- Stands between gear and motor in a robot's shoulder joint. It carries the motor shaft's front bearing and lines up the two housings.
- Datum z = 0: top face of the circular spline, 70 mm across, with sixteen M3 screws on a 62 mm circle that go on into the gear housing.
- The gear housing's 70 mm bore ends at z = 1.8. The motor housing's 70 mm bore begins there.
- The gear's cup, about 51 mm across and slightly oval as it turns, ends at z = 0 and must not rub.
- Bearing: 15 × 24 × 5 mm, from z = 1.8 to 6.8. It takes the gear's thrust both ways.
- Motor windings begin at z = 8.
- 3,000 rpm; the gear's run-out must stay within 0.02 mm.
- 600 a year.

One turned disc does three jobs, because all of them need the same axis. It is turned from 6061-T6 bar, parted off and drilled.

The rim is 69.99 mm across and 3.6 mm thick. Half its height sits in the gear housing and half in the motor housing, so it centres both with 0.01 mm of play and neither needs a spigot. The sixteen screws pass through 3.4 mm holes and clamp plate and spline together. Their heads end at z = 6.6, which is 1.4 mm short of the windings.

The bearing sits in a raised boss 29 mm across. A lip under it takes thrust one way. For the other way the seat is 0.01 mm tight and set with retaining compound, which avoids a snap ring in a crowded place. A recess 0.5 mm deep and 54 mm across under the plate keeps it off the turning cup.

The part in build123d (millimetres):

```python
"""Heavy front plate. Here z runs from the joint's output face, so the brief's z = 0 lies at z = 52.3."""

from collections import namedtuple
from dataclasses import dataclass, replace
from build123d import *

Thread = namedtuple("Thread", "pitch clear head key")
THREADS = {2: Thread(0.4, 2.4, 3.8, 1.5), 2.5: Thread(0.45, 2.7, 4.5, 2), 3: Thread(0.5, 3.4, 5.5, 2.5), 4: Thread(0.7, 4.5, 7, 3), 5: Thread(0.8, 5.5, 8.5, 4), 6: Thread(1, 6.6, 10, 5)}
REGISTER = 0.01  # play of the pilots that centre a strain wave gear; they keep its cam within 0.02 of run-out
LEAD_IN = 0.4
FLANGE_T = 4
RETAINER_Z = FLANGE_T + 0.5
ROLLER_TOP = 20
CLAMP_PASS = 0.5  # least room round the clamp disc on its way in
PLATE_T = 3.6
BEARING_OD = 24
BEARING_W = 5
BEARING_PRESS = 0.01
BEARING_LIP_R = 10.5
MOTOR_BACK_T = 4.5
SLEEVE_Z = 9
WIRE_TUBE_Z = SLEEVE_Z + 0.5
STAY_H = 8
STAY_T = 1.2
TUBE_PROUD = 0.3
STAR_T = 2
CLUTCH_WASHER_T = 0.8
DISC_T = 0.4
DISC_H = 0.65
NUT_FLANGE = 0.8
NUT_SPIGOT = 0.5
MAGNET_T = 1.7
MAGNET_GAP = 1.3
NUT_H = NUT_FLANGE + MAGNET_T
HUB_H = 6
HUB_LIP = 0.5
BOARD_T = 1.6
WALL = 3


@dataclass(unsafe_hash=True)
class Size:
    """One of the three sizes of joint: its shell, its bought parts, and the stack of heights that follows from them."""
    name: str
    shell_r: float
    cap_seam: float  # middle of the slanted seam above the branch's axis
    cap_top: float
    cap_screw_r: float
    cap_screws: tuple
    screw: float  # thread of the output and lug screws
    screw_r: float
    screw_start: float
    pilot_r: float
    core_r: float  # bore of the shell's shelf, through which the module passes
    roller_bore: float
    roller_od: float
    retainer_r: float
    retainer_screw: float
    seal_bore: float
    seal_od: float
    gear: str
    torque: tuple  # of the gear, rated and repeated peak, N m
    spline_od: float
    spline_w: float
    spline_screws: int
    spline_screw_r: float
    pitch_d: float
    cup_l: float
    cup_boss: float
    cup_boss_t: float
    cup_bore: float
    cup_screw: float
    cup_screws: int
    cup_screw_r: float
    clamp_t: float
    inner_nip: float  # it bends the clamp disc to 10, 9 and 5 kN; the peak tilting moments ask for 8.2, 5.3 and 2.6
    motor_torque: float
    amps: tuple  # in a phase at the gear's rated and peak torque
    springs: int  # nested disc springs of the brake's clutch
    motor_flange_t: float
    barrel_r: float  # of the motor housing behind its flange
    standoff_r: float
    standoff_h: float
    stack: float
    winding: float
    winding_rim: float
    stator_bore: float
    rotor_bore: float
    plugs: tuple  # x, y and turn of the sockets for the bus through the bore, the bus to the branch, the motor, the brake and the fused bus to the wrist

    def __post_init__(self):
        self.room_r = self.shell_r - WALL
        self.neck_r = self.shell_r - 1  # of the link that the output carries
        self.flange_r = self.room_r - 0.5
        self.retainer_screw_r = self.roller_od / 2 + self.retainer_screw
        self.retainer_seat_z = RETAINER_Z + self.retainer_screw  # the heads lie flush
        self.retainer_pocket = 2 * self.retainer_screw
        self.lug_w = 2 * self.screw + 1
        self.gear_r = self.spline_od / 2  # the stator is as large
        self.wide = self.spline_od > self.roller_od  # gear and motor fill the shelf's bore
        self.motor_flange_r = self.core_r if self.wide else self.gear_r + 7.5
        self.motor_screw_r = self.motor_flange_r - 2.5
        self.cup_room_r = round(self.pitch_d / 2 + 1.2)
        self.clamp_r = self.roller_bore / 2 + 3
        self.throat_r = max(self.cup_room_r, self.clamp_r + CLAMP_PASS)  # bore under the circular spline, through which clamp disc and cup go in
        self.cup_z = ROLLER_TOP + self.clamp_t
        self.plate_z = self.cup_z + self.cup_l
        self.spline_z = self.plate_z - self.spline_w
        self.motor_z = self.plate_z + PLATE_T / 2  # face between gear and motor housing; the front bearing begins here
        self.stack_z = self.plate_z + 8 + self.winding
        self.winding_z = self.stack_z + self.stack + self.winding  # rear end of the windings
        self.rear_z = self.winding_z + 1  # rear bearing
        self.back_z = self.rear_z + MOTOR_BACK_T
        self.clutch_z = self.rear_z + BEARING_W
        self.board_z = self.back_z + self.standoff_h
        self.shaft_top = self.board_z - MAGNET_GAP
        self.nut_z = self.shaft_top - NUT_H
        self.nut_seat_z = self.nut_z - NUT_SPIGOT
        self.star_z = self.nut_z - DISC_H - (self.springs - 1) * DISC_T - CLUTCH_WASHER_T - STAR_T
        self.brake_shim_t = self.star_z - CLUTCH_WASHER_T - self.clutch_z
        self.board_r = self.roller_od / 2 + 4.5
        self.lead_r = self.gear_r - 5
        self.hub_z = self.board_z + BOARD_T + MAGNET_GAP
        self.sleeve_top = self.hub_z + HUB_H - HUB_LIP
        self.stay_z = self.board_z + BOARD_T + STAY_H
        self.wire_tube_l = self.stay_z + STAY_T + TUBE_PROUD - WIRE_TUBE_Z


LARGE = Size("Large", shell_r=52, cap_seam=35, cap_top=63, cap_screw_r=45, cap_screws=(45, 135, 225, 315), screw=4, screw_r=44, screw_start=30, pilot_r=37, core_r=40,
             roller_bore=40, roller_od=65, retainer_r=39, retainer_screw=3, seal_bore=50, seal_od=58,
             gear="17, high torque", torque=(31, 70), spline_od=60, spline_w=6.5, spline_screws=12, spline_screw_r=27, pitch_d=43.2,
             cup_l=28, cup_boss=27.2, cup_boss_t=3.6, cup_bore=11, cup_screw=5, cup_screws=6, cup_screw_r=9.5, clamp_t=3.5, inner_nip=0.09,
             motor_torque=0.5, amps=(4.3, 9.6), springs=2, motor_flange_t=3, barrel_r=32, standoff_r=26, standoff_h=11, stack=10, winding=4.5, winding_rim=1.8, stator_bore=43, rotor_bore=33,
             plugs=((21, -9, 0), (21, 7, 0), (-4.3, 31.5, 0), (-9, -23, 90), (30.5, -4, 90)))
HEAVY = replace(LARGE, name="Heavy",  # J2: a stronger gear and motor in the large shell
                gear="20, high torque", torque=(52, 107), spline_od=70, spline_w=7.5, spline_screws=16, spline_screw_r=31, pitch_d=50.8,
                cup_l=28.8, cup_boss=32, cup_boss_t=4.2, cup_bore=16, cup_screws=8, cup_screw_r=12, inner_nip=0.04,
                motor_torque=0.75, amps=(6.2, 13), springs=3, motor_flange_t=26, barrel_r=35, winding=5, winding_rim=2, stator_bore=51, rotor_bore=40)


def polar(radius, angle, z=0):
    return Rot(0, 0, angle) * Pos(radius, 0, z)


FLIP = Rot(180, 0, 0)
DOWN = (Align.CENTER, Align.CENTER, Align.MAX)
Holes = namedtuple("Holes", "places d depth tap ream sink", defaults=(0, False, 0))


def around(radius, count, z=0, start=0, flip=False):
    return [polar(radius, start + k * 360 / count, z) * (FLIP if flip else Pos()) for k in range(count)]


def drill(groups):
    for holes in groups:
        with Locations(*holes.places):
            Cylinder((holes.d - (THREADS[holes.d].pitch if holes.tap else 0)) / 2, holes.depth, align=DOWN, mode=Mode.SUBTRACT)
            if holes.tap:
                Cylinder(holes.d / 2, holes.tap, align=DOWN, mode=Mode.SUBTRACT)
            if holes.sink:
                Cone(0, holes.sink / 2, holes.sink / 2, align=DOWN, mode=Mode.SUBTRACT)


def chamfered(points):
    """A closed outline whose corners (r, z, chamfer) are broken."""
    out = []
    for before, corner, after in zip(points[-1:] + points, points, points[1:] + points[:1]):
        here = Vector(*corner[:2])
        ends = [here + (Vector(*other[:2]) - here).normalized() * corner[2] for other in (before, after)] if len(corner) > 2 else [here]
        out += [(end.X, end.Y) for end in ends]
    return out


def turn(outside, inside, mode=Mode.ADD):
    """Revolves the section between two contours (r, z), each given with z rising."""
    with BuildSketch(Plane.XZ) as section:
        Polygon(*chamfered(outside + inside[::-1]), align=None)
    revolve(section.sketch, Axis.Z, mode=mode)


def front_plate_section(s):
    rim, boss, low = s.gear_r - REGISTER / 2, BEARING_OD / 2 + 2.5, s.plate_z
    seat = (BEARING_OD - BEARING_PRESS) / 2  # the front bearing is pressed in with retaining compound, and takes the wave generator's thrust both ways
    return ([(rim, low, 0.3), (rim, low + PLATE_T, 0.3), (boss, low + PLATE_T), (boss, s.motor_z + BEARING_W)],
            [(s.cup_room_r, low), (s.cup_room_r - 0.5, low + 0.5), (BEARING_LIP_R, low + 0.5), (BEARING_LIP_R, s.motor_z), (seat, s.motor_z), (seat, s.motor_z + BEARING_W, LEAD_IN)])


def front_plate_holes(s):
    return [Holes(around(s.spline_screw_r, s.spline_screws, s.plate_z + PLATE_T), THREADS[3].clear, PLATE_T + 0.5)]


s = HEAVY

with BuildPart() as plate:
    turn(*front_plate_section(s))
    drill(front_plate_holes(s))

result = plate.part
```
